A drone's engine is cooled by radiators that ride on its arms, in the rotors' wash. Two of these parts hold each radiator, 122 mm apart along the arm.

- Arm: a thin aluminium tube, 35 mm outside, which must not be drilled.
- Radiator: its flat face lies 24 mm from the tube's axis. Each part meets a pair of M4 threads there, 8 mm deep and 28 mm either side of the axis.
- A filled radiator weighs about 0.4 kg. At 3 g that is 6 N per part, with constant vibration from the rotor.
- The radiator must not turn round the arm.
- Wet and dusty surroundings.
- 400 a year.

With no holes allowed in the tube, friction has to hold, so this is a split ring. The bore is 35 mm and the wall 3 mm. A 3 mm slit opposite the radiator lets one M4 screw draw the ring tight, whatever the tube's tolerance. One ear is tapped, which saves a nut.

On the radiator's side the ring grows into a pad, 66 mm wide and 6 mm thick, with its face at 24 mm. The radiator's screws pass through it from the tube's side. At 28 mm out their heads just clear the body, which is 41 mm wide with 3 mm fillets.

The load is only 6 N, so a length of 10 mm along the tube is enough. The whole outline can be milled in 6061 plate from one side. Only the screw holes, in ears and pad, are drilled from other sides.

The model, in CadQuery:

```python
"""Radiator clamp."""

import math

import cadquery as cq

CLEAR = {3: 3.4, 4: 4.5, 5: 5.5, 6: 6.6}
RADIATOR_CLAMP = (35, 41, 24, 66, 10, 56)
PAD_EAR, PAD_EAR_W, PAD_SLIT, PAD_PLATE, PAD_FILLET = 12, 14, 3, 6, 3


def pad_clamp_outline(outside, height, width):
    """A ring with a flat pad on top and two ears below."""
    r, ear = outside / 2, PAD_EAR_W / 2
    ear_top = -math.sqrt(r**2 - ear**2)
    ear_bottom = -r - PAD_EAR
    mid = r * math.sqrt(0.5)
    return (
        cq.Workplane("XY")
        .moveTo(-ear, ear_bottom)
        .lineTo(ear, ear_bottom)
        .lineTo(ear, ear_top)
        .threePointArc((mid, -mid), (r, 0))
        .lineTo(r, height - PAD_PLATE)
        .lineTo(width / 2, height - PAD_PLATE)
        .lineTo(width / 2, height)
        .lineTo(-width / 2, height)
        .lineTo(-width / 2, height - PAD_PLATE)
        .lineTo(-r, height - PAD_PLATE)
        .lineTo(-r, 0)
        .threePointArc((-mid, -mid), (-ear, ear_top))
        .close()
    )


def pinch_screw_y(sizes):
    return 5 - sizes[1] / 2 - PAD_EAR


sizes = RADIATOR_CLAMP

bore, outside, height, width, thick, spacing = sizes

# ring, pad and ears, with the inner corners rounded
part = (
    pad_clamp_outline(outside, height, width)
    .extrude(thick / 2, both=True)
    .edges("|Z")
    .filter(
        lambda e: 1 < abs(e.Center().y) < height - 1
        and -outside / 2 < e.Center().y
        and abs(e.Center().x) <= outside / 2 + 0.01
    )
    .fillet(PAD_FILLET)
)

# bore and slit
part = part.cut(cq.Workplane("XY").circle(bore / 2).extrude(thick / 2, both=True))
part = part.cut(
    cq.Workplane("XY")
    .box(PAD_SLIT, outside / 2 + PAD_EAR, thick)
    .translate((0, -(outside / 2 + PAD_EAR) / 2, 0))
)

# pinch screw: clearance in one ear, thread in the other
pinch = cq.Workplane("YZ", origin=(0, pinch_screw_y(sizes), 0))
part = part.cut(pinch.circle(CLEAR[4] / 2).extrude(PAD_EAR_W / 2))
part = part.cut(pinch.circle(4 / 2).extrude(-PAD_EAR_W / 2))

# screw holes through the pad
part = part.cut(
    cq.Workplane("XZ", origin=(0, height, 0))
    .pushPoints([(-spacing / 2, 0), (spacing / 2, 0)])
    .circle(CLEAR[4] / 2)
    .extrude(PAD_PLATE)
)

result = part
```
